Where a robot's forearm tube joins its elbow, twelve M3 countersunk screws and a short pin slot lie in the floor of a groove that must be covered against dust and splashes, yet opened by hand for service. The groove runs round an 86 mm tube; its floor is 82 mm across, it is 8.5 mm wide with edges broken by 0.3 mm, and the screws sit on its middle line with their heads flush in the floor. Nothing moves across this seam once it is screwed up, the cover should lie level with the tube, and 1,000 are needed a year.

A closed rubber ring covers all twelve screws at once and needs no fastener. NBR stands oily hands and splashes, and compression moulding makes the ring without a glued joint.

It has to grip the floor without standing proud, so the whole section is moulded smaller by 1 % of the floor's diameter: 81.2 mm in the bore and 85.2 mm outside. Stretched onto the 82 mm floor, its 2 mm thickness comes level with the 86 mm tube. It is as wide as the groove, 8.5 mm.

To get there it must pass over the tube, a stretch of 86 / 81.2, or 6 %, which is easy by hand. The outer edges are rounded by 0.5 mm.

The part in CadQuery (millimetres):

```python
"""Elbow band."""

import cadquery as cq

BAND_STRETCH = 0.01
LIP_LAP = 1.5  # a joint band's lip: over the housing's nose


def seam(d, screw):
    """Where two modules meet: a sleeve over a pilot, and a ring of radial screws under a rubber band."""
    heads = {4: 9.2, 3: 7}[screw]
    band_w = heads + LIP_LAP
    band_t = {4: 2.5, 3: 2}[screw]
    return d / 2 - band_t, d / 2, band_w


ELBOW_SEAM = seam(86, 3)


def band_radii(floor_r, r):
    """Bore and outside as moulded: the whole section is drawn in by the stretch, and lies flush once it is on."""
    return [x - BAND_STRETCH * floor_r for x in (floor_r, r)]


floor_r, outer_r, band_w = ELBOW_SEAM
bore, r = band_radii(floor_r, outer_r)

result = (
    cq.Workplane("XY")
    .circle(r)
    .extrude(band_w)
    .edges("%CIRCLE")
    .fillet(0.5)
    .faces(">Z")
    .workplane(origin=(0, 0, band_w))
    .hole(2 * bore)
)
```
